A robot vacuum's dirt bin pulls out rearward. This piece roofs the fan chamber at its back and must also keep the bin in. Datum: robot centre; y forward, z above floor.

- Tub rim at z 67. Bay: walls at x ±116 at its floor, opening by their draft to ±116.6 at the rim's height; roof at z 69.5. Body radius 180.
- Tub posts with 2.5 mm holes from below: (±48, −150), tops at z 59.
- Lid pins, 4 mm, lie in open-topped seats at y −102, z 64.9, x ±105.6 to 108.6; keep them down. The lid's rounded heel reaches back to y −106.1.
- Fan plate's back face, at the rim: y −123.4, x ±58. Support it.
- The robot's keeper comes down to z 69.5, its front face at y −161.2. Catch on it; one thumb releases the bin and draws it out, with under 10 N.
- Free for the hand: x ±13, behind y −162, down to z 44.5.
- 60,000 yearly.

One ABS moulding can be roof, latch and handle, since ABS bends a little without harm. The plate is 2 mm thick and lies 0.5 mm under the bay's roof.

Two slits free a tongue 24 mm wide, rooted at y −135. Its barb stands 1.7 mm up at y −161, so it overlaps the keeper by 1.2 mm; its front slopes, so the bin latches when pushed in. At the tongue's end hangs a thumb pocket with a low lip behind. Pressing there, 36 mm from the root, takes about 5 N to drop the barb by 1.2 mm. The root then sees 5 × 36 / (24 × 2² / 6) = 11 MPa, which is mild for ABS. The same thumb pulls on the lip.

Two arms reach forward over the lid's pins with 0.1 mm to spare, so the lid needs no screws. A strip closes on its heel, and two short ribs stand behind the fan plate. Bosses of 5.2 mm take the screws from below, out of sight.

The part in build123d (millimetres):

```python
"""Fan cover. Its middle is a springy tongue whose barb latches the bin behind a keeper of the top shell."""

from build123d import *

BODY_R = 180
THIN = 2
DRAFT = 0.6
SIDES = (-1, 1)
PILOT_S = 1.8
GRIP = 7.5


def both(*points):
    """The points on the left and on the right."""
    return [(side * x, y) for side in SIDES for x, y in points]


BIN_HALF = 115.4
BIN_RIM = 67
PARTITION_Y = -122
BIN_TOWERS = both((48, -150))
LATCH_ROOT = -135
LATCH_CATCH = -161
THUMB_Z = 50
LID_AXIS = (-102, BIN_RIM - 2.1)
LID_GAP = 0.3
DUCT_X = 105.6


def outline(*points):
    """A face through corners (x, y) or (x, y, fillet radius); [x, y] is a point on an arc between its neighbours."""
    edges = []
    for k, a in enumerate(points):
        b, c = points[(k + 1) % len(points)], points[(k + 2) % len(points)]
        if isinstance(b, list):
            edges.append(Edge.make_three_point_arc(a[:2], tuple(b), c[:2]))
        elif not isinstance(a, list):
            edges.append(Edge.make_line(a[:2], b[:2]))
    face = Face(Wire(edges))
    for p in (p for p in points if len(p) == 3):
        face = face.fillet_2d(p[2], face.vertices().sort_by_distance((*p[:2], 0))[:1])
    return Sketch([face if face.normal_at().Z > 0 else -face])


def rect(x0, x1, y0, y1, r=0):
    with BuildSketch() as sketch:
        with Locations(((x0 + x1) / 2, (y0 + y1) / 2)):
            RectangleRounded(abs(x1 - x0), abs(y1 - y0), r) if r else Rectangle(abs(x1 - x0), abs(y1 - y0))
    return sketch.sketch


def discs(d, *points):
    with BuildSketch() as sketch:
        with Locations(*(points or [(0, 0)])):
            Circle(d / 2)
    return sketch.sketch


def paired(shape):
    """The sketch and its mirror image on the left."""
    return [shape, Sketch([-f if f.normal_at().Z < 0 else f for f in shape.mirror(Plane.YZ).faces()])]


def prism(shapes, z0, z1, slope=DRAFT):
    """Sketches drawn at z0 and extruded to z1, narrowing by the draft angle."""
    solids = []
    for face in (f for s in (shapes if isinstance(shapes, list) else [shapes]) for f in s.faces()):
        solid = Solid.extrude(Pos(0, 0, z0) * face, (0, 0, z1 - z0))
        sides = [f for f in solid.faces() if abs(f.normal_at().Z) < 0.01]
        solids.append(solid.draft(sides, Plane((0, 0, z0), z_dir=(0, 0, z1 - z0)), slope) if slope else solid)
    return solids


def block(shape, z0, z1, slope=DRAFT):
    return prism(shape, z0, z1, slope)[0]


def pad(shapes, z0, z1, slope=DRAFT):
    add(prism(shapes, z0, z1, slope))


def pocket(shapes, z0, z1, slope=DRAFT):
    add(prism(shapes, z0, z1, slope), mode=Mode.SUBTRACT)


def bore(d, points, z0, z1, lead=0):
    """Straight holes from z0 to z1, with a lead-in chamfer at z0."""
    r, way = d / 2, 1 if z1 > z0 else -1
    mouth = [(r + lead, z0), (r, z0 + way * lead)] if lead else [(r, z0)]
    hole = turned((0, z0), *mouth, (r, z1), (0, z1))
    add([Pos(*p) * hole for p in points], mode=Mode.SUBTRACT)


def pilot(d, points, z0, z1):
    """Holes for thread-forming screws: straight where the thread grips, with draft beyond."""
    grip = z0 + max(-GRIP, min(GRIP, z1 - z0))
    bore(d, points, z0, grip, 0.3)
    if abs(z1 - grip) > 0.1:
        pocket(discs(d, *points), grip, z1)


def turned(*points):
    """A profile (r, z) revolved about z."""
    return Solid.revolve(Plane.XZ * outline(*points).face(), 360, Axis.Z)


def across(shape, x0, x1):
    """A sketch (y, z) extruded along x."""
    return Solid.extrude(Plane.YZ.offset(x0) * shape.face(), (x1 - x0, 0, 0))


LID_R = BIN_RIM + THIN - LID_AXIS[1]
LID_BACK = LID_AXIS[0] - LID_R - LID_GAP


def thumb_recess():
    """A pocket 21 wide, 16.5 high and 15 deep, behind a lip by which the bin is drawn."""
    return block(rect(-10.4, 10.4, -177.4, LATCH_CATCH - 3), THUMB_Z, 110, -DRAFT) + block(rect(-10.5, 10.5, -220, -170), THUMB_Z + 3, 110, -DRAFT)


half, top = BIN_HALF + 0.5, BIN_RIM + THIN
with BuildPart() as cover:
    plate = (discs(2 * BODY_R - 0.4) & rect(-half, half, -200, LID_BACK)) + paired(rect(DUCT_X, half, LID_BACK - 1, LID_AXIS[0] + 1.8))
    pad(plate - paired(rect(12, 13.6, -200, LATCH_ROOT)) - rect(-13, 13, -200, LATCH_CATCH - 2), BIN_RIM, top, 0)
    pad(rect(0.3 - DUCT_X, DUCT_X - 0.3, LID_BACK - 1.6, LID_BACK), BIN_RIM, LID_AXIS[1] + LID_GAP, 1)  # closes on the lid's heel
    pad(rect(-12, 12, -179.3, LATCH_CATCH - 1), top, THUMB_Z - THIN)
    add(thumb_recess(), mode=Mode.SUBTRACT)
    add(across(outline((LATCH_CATCH, top - 1), (LATCH_CATCH + 5, top - 1), (LATCH_CATCH + 5, top), (LATCH_CATCH + 1, top + 1.7), (LATCH_CATCH, top + 1.7)), -9, 9))
    pad(discs(5.2, *BIN_TOWERS), BIN_RIM, BIN_RIM - 8)
    pad(paired(rect(44, 54, PARTITION_Y - 3.3, PARTITION_Y - 1.55)), BIN_RIM, BIN_RIM - 3)  # behind the fan plate
    pilot(PILOT_S, BIN_TOWERS, BIN_RIM - 8, BIN_RIM + 0.5)

result = cover.part
```
